A servo motor turns a robot's base axis through this gear, which must carry the drive from a short motor shaft down to a wheel that lies well beyond the shaft's end. All depths are from the motor's mounting face: the shaft is 35 mm in diameter and ends at 79, with a key 10 wide and an M12 thread in its end; the wheel has 95 teeth of module 2.5 at 20 degrees, lies between 121 and 145, and has its axis 147.5 mm to the side; the part hangs in a round well 76 mm across whose floor is at 151. It runs in grease at up to 2,880 rpm, in both directions, with peaks of 43 N m, and 300 are made a year.

The centre distance fixes the teeth: 2 × 147.5 / 2.5 − 95 = 23. They are 62.5 mm over the tips, which clears the 76 mm well. A face of 28 mm overlaps the wheel by 2 at each end.

The teeth lie beyond the shaft, so gear and extension are one piece, 114 mm long. The 56 mm hub takes the shaft in a blind bore 46 deep, which bottoms on the shaft's end and so sets the height. An M12 screw down the middle pulls it home, with its head sunk in the toothed end.

Below the hub a neck of 44 mm, smaller than the 51.25 root circle, lets the hob run out. The tooth force of 1.6 kN, 48 mm from the hub, bends the neck by only about 9 MPa.

The keyway cannot run through, so it is slotted into a turned relief at the bore's floor. 16MnCr5 is case-hardened after hobbing, and the bore is ground. The flanks are not, so each tooth is cut 0.12 mm thin.

The relief is the grinding wheel's run-out too, so it runs right on to the floor, from 41 to 46 deep in the bore. If it stopped even 1 mm short, the wheel could not clear the closed corner behind it, and what it left there could hold the shaft off the floor. Beyond the relief, 6 mm of steel still joins hub and neck.

The part in CadQuery (millimetres):

```python
"""J1 pinion. Its bore bottoms on the motor shaft; the neck lets the hob run out.
z = 0 is the hub's mouth, 33 below the motor's mounting face, and z runs down toward the teeth."""

import math
import cadquery as cq

M12_CLEAR, M12_HEAD = 13.5, 20
SHAFT, KEY_WIDE, KEY_DEEP = 35, 10, 3.3
J1_MODULE = 2.5
J1_PINION = 23
BACKLASH = 0.12
J1_PINION_LONG, J1_PINION_WIDE, J1_PINION_HUB, J1_PINION_NECK, J1_PINION_BORE, J1_PINION_RELIEF, J1_PINION_SINK = 114, 28, 56, 44, 46, 44, 22


def sin(angle):
    return math.sin(math.radians(angle))


def cos(angle):
    return math.cos(math.radians(angle))


def polar(r, angle):
    return r * cos(angle), r * sin(angle)


def tooth_flank(module, teeth, backlash, steps=4):
    """Radius and half angle of an involute tooth, from root to tip."""
    pitch = module * teeth / 2
    base, root, tip = pitch * cos(20), pitch - 1.25 * module, pitch + module
    involute = lambda r: math.degrees(math.sqrt(max((r / base) ** 2 - 1, 0)) - math.acos(min(base / r, 1)))
    half = 90 / teeth - math.degrees(backlash / 2 / pitch) + involute(pitch)
    start = max(base, root)
    flank = [(r, half - involute(r)) for r in (start + (tip - start) * k / steps for k in range(steps + 1))]
    return flank if root >= base else [(root, half), *flank]


def gear_outline(module, teeth, z):
    """Involute teeth, the first of them on +x."""
    # The flanks stay as hobbed and hardened, with backlash for the quench, where a maker with a gear grinder grinds them
    flank, step = tooth_flank(module, teeth, BACKLASH), 360 / teeth
    (root, foot), (tip, land) = flank[0], flank[-1]
    gear = cq.Workplane("XY", origin=(0, 0, z)).moveTo(*polar(root, -foot))
    for a in (k * step for k in range(teeth)):
        gear = (
            gear.spline([polar(r, a - h) for r, h in flank[1:]], includeCurrent=True)
            .threePointArc(polar(tip, a), polar(tip, a + land))
            .spline([polar(r, a + h) for r, h in flank[-2::-1]], includeCurrent=True)
            .threePointArc(polar(root, a + step / 2), polar(root, a + step - foot))
        )
    return gear.close()


teeth = J1_PINION_LONG - J1_PINION_WIDE
pinion = (
    cq.Workplane("XY")
    .circle(J1_PINION_HUB / 2)
    .extrude(J1_PINION_BORE + 6)
    .faces("<Z")
    .chamfer(1)
    .union(cq.Workplane("XY").circle(J1_PINION_NECK / 2).extrude(teeth))
    .union(gear_outline(J1_MODULE, J1_PINION, teeth).extrude(J1_PINION_WIDE))
)

# The relief runs on to the bore's floor, for the slotting tool and the grinding wheel to run out
bore = (
    cq.Workplane("XZ")
    .polyline([
        (0, 0),
        (SHAFT / 2 + 0.5, 0),
        (SHAFT / 2, 0.5),
        (SHAFT / 2, J1_PINION_BORE - 5),
        (J1_PINION_RELIEF / 2, J1_PINION_BORE - 5),
        (J1_PINION_RELIEF / 2, J1_PINION_BORE),
        (0, J1_PINION_BORE),
    ])
    .close()
    .revolve(360, (0, 0), (0, 1))
)
keyway = cq.Workplane("XY").box(SHAFT / 2 + KEY_DEEP, KEY_WIDE, J1_PINION_BORE - 5, centered=(False, True, False))

result = (
    pinion.cut(bore)
    .cut(keyway)
    .cut(cq.Workplane("XY").circle(M12_CLEAR / 2).extrude(J1_PINION_LONG))
    .cut(cq.Workplane("XY", origin=(0, 0, J1_PINION_LONG - J1_PINION_SINK)).circle(M12_HEAD / 2).extrude(J1_PINION_SINK))
)
```
